When a gripper shuts, its piston rod pulls the wedge back through this part with up to 757 N. The part is held by the 7 mm head of an M4 screw against the end of a 7.8 mm bush, which is the datum, and the wedge's front face, 13.56 mm high with an 8 mm bore, lies 0.1 mm behind that. Two jaw legs 14 mm apart pass above and below it, 6.4 mm is free ahead of the datum for this part and the 4 mm screw head together, the wedge is turned against it by hand now and then, and 600 are needed a year.

The screw's head is smaller than the wedge's bore, so the washer has to carry the whole pull across the gap. I turn it from heat-treated 42CrMo4 bar, as a soft washer would dish.

At 13 mm across it clears each jaw leg by 0.5 mm and stays within the wedge's face. Inside its edge break it bears on about 74 mm², so 757 N gives some 10 MPa, low enough for a greased face that turns only by hand.

It is 2 mm thick. With the screw's head that makes 6 mm, which leaves 0.4 mm of the space free. The hole is 4.5 mm for the M4 screw. Both faces are alike, so it can't be fitted the wrong way round.

CAD program (FreeCAD, mm):

```python
"""Thrust washer."""

import math
import FreeCAD as App
import Part
from FreeCAD import Vector

FINE_BREAK = 0.2
M4_CLEAR = 4.5
WASHER_D, WASHER_T = 13, 2


def lead_length(lead, angle):
    return lead / math.tan(math.radians(angle))


outside = WASHER_D
bore = M4_CLEAR
length = WASHER_T
edge = FINE_BREAK
angle = 45

lead = lead_length(edge, angle)
r_in, r_out = bore / 2, outside / 2

# Half section in the XZ plane, with the edge breaks drawn in
points = [
    Vector(r_in + edge, 0, 0),
    Vector(r_in, 0, edge),
    Vector(r_in, 0, length - edge),
    Vector(r_in + edge, 0, length),
    Vector(r_out - edge, 0, length),
    Vector(r_out, 0, length - lead),
    Vector(r_out, 0, lead),
    Vector(r_out - edge, 0, 0),
]
profile = Part.Face(Part.makePolygon(points + points[:1]))
sleeve = profile.revolve(Vector(0, 0, 0), Vector(0, 0, 1), 360)

result = sleeve
Part.show(result)
```
